- Carries a servo motor in a robot arm and lets it slide to tension its belt. The same plate serves three joints.
- Datum: motor axis; x along the belt, away from the driven pulley.
- Motor: 60 mm frame, 50 mm pilot, four M5 on a 70 circle at 45°, with nuts.
- Fixed side: four M4 threads at ±10/±38.5. Slide wanted: ±1.25 mm in x.
- Belt: about 150 N along x (estimate), 22.5 mm in front of the motor's face.
- Joint 1: the plate hangs in a tube of 164 bore, whose axis is at x −46.3.
- Joint 3: a cover's pillars, 9.5 mm thick, stand at 31.3/−32.8 and 33.9/29.4.
- Inside closed covers; 180 a year.

Two neighbours shape the outline. A plain rectangle of 61 × 87 mm would reach 88 mm from the tube's axis, and the bore allows 82. With the corners cut off it reaches 80.6, and 81.8 at the end of the slide. The same cuts pass the cover's pillars, but only by 0.35 mm with the belt at its nominal tension. With the pillars there, joint 3 can be tightened by only about 0.4 mm, which misses the wanted 1.25 mm by about 0.8 mm. A deeper cut doesn't cure that: at the end of the slide a pillar comes within 4.4 mm of the axis of a motor screw, and the corners of its nut reach 4.6 mm. The designer of the cover, and of the link that it is screwed to, is therefore asked to move the two pillars, with their screws and threads, to 37.1/−26 and 37.1/26. There they clear the plate by 0.8 mm at the end of the slide, and joint 3 has its full 1.25 mm.

Slots of 7 × 4.5 give the M4 screws their ±1.25 mm. The 50.2 mm hole centres the motor's pilot, and 5.5 mm holes take its screws.

The plate is laser-cut from 3.04 mm stainless 304 and used as cut. It needs no coating, which would creep from under the clamped screws. The belt pulls 22.5 mm in front of the motor's face, and so tilts the motor with 150 × 22.5 = 3.4 N m. Two pairs of M4 screws, 20 mm apart, take that with 84 N a screw. At 20.2 mm from the nearest of the motor's screws, this bends a strip 20 mm wide to about 55 MPa. 304 yields at about 205 MPa, so the plate needs no bends or ribs.

The part in build123d (millimetres):

```python
"""Motor plate."""

import math
from collections import namedtuple
from functools import cache
from build123d import *

SHEET = 3.04
CLEAR = {2: 2.4, 2.5: 2.9, 3: 3.4, 4: 4.5, 5: 5.5, 6: 6.6, 8: 9, 10: 11}
Servo = namedtuple("Servo", "side pilot pcd m shaft reach key flange socket")
FRAME_60 = Servo(60, 50, 70, 5, 14, 30, 5, 6, 50)
MOTOR_PLATE_SCREWS = (20, 77)
TENSION = 2.5
CUT = Mode.SUBTRACT


def polar(r, degrees, at=(0, 0)):
    return at[0] + r * math.cos(math.radians(degrees)), at[1] + r * math.sin(math.radians(degrees))


def bolt_circle(d, n, start=None):
    return [polar(d / 2, (180 / n if start is None else start) + k * 360 / n) for k in range(n)]


def grid(size, at=(0, 0), angle=0):
    return [polar(b * size[1] / 2, angle + 90, polar(a * size[0] / 2, angle, at)) for a in (-1, 1) for b in (-1, 1)]


def slab(sketch, z0, z1, mode=Mode.ADD, plane=Plane.XY):
    """A sketch extruded between two levels of a plane."""
    return extrude([plane.offset(z0) * f for f in sketch.faces()], amount=z1 - z0, dir=plane.z_dir, mode=mode)


def rounds(points, d, z0, z1, mode=CUT, plane=Plane.XY):
    """Holes, or with Mode.ADD bosses, between two levels of a plane."""
    with BuildSketch() as s:
        with Locations(*points):
            Circle(d / 2)
    slab(s.sketch, min(z0, z1), max(z0, z1), mode, plane)


def outline(points):
    """A polygon; a third number rounds that corner."""
    flat = [p[:2] for p in points]
    turn = sum(a[0] * b[1] - a[1] * b[0] for a, b in zip(flat, flat[1:] + flat[:1]))
    with BuildSketch() as s:
        Polygon(*(flat if turn > 0 else flat[::-1]), align=None)
        for p in points:
            if len(p) > 2 and p[2]:
                fillet(s.vertices().sort_by_distance((p[0], p[1], 0))[0], p[2])
    return s.sketch


def slots(points, length, width, angle=0):
    with BuildSketch() as s:
        with Locations(*points):
            SlotOverall(length, width, rotation=angle)
    return s.sketch


O = [(0, 0)]


@cache
def make_motor_plate():
    """Slides along x to tension the belt."""
    corners = [(30.5, 25.4, 5), (16.5, 43.5, 4), (-16.5, 43.5, 4), (-30.5, 25.4, 5)]
    with BuildPart() as p:
        slab(outline(corners + [(-x, -y, r) for x, y, r in corners]), 0, SHEET)
        rounds(O, FRAME_60.pilot + 0.2, 0, SHEET)
        rounds(bolt_circle(FRAME_60.pcd, 4), CLEAR[5], 0, SHEET)
        slab(slots(grid(MOTOR_PLATE_SCREWS), CLEAR[4] + TENSION, CLEAR[4]), 0, SHEET, CUT)
    return p.part


result = make_motor_plate()
```
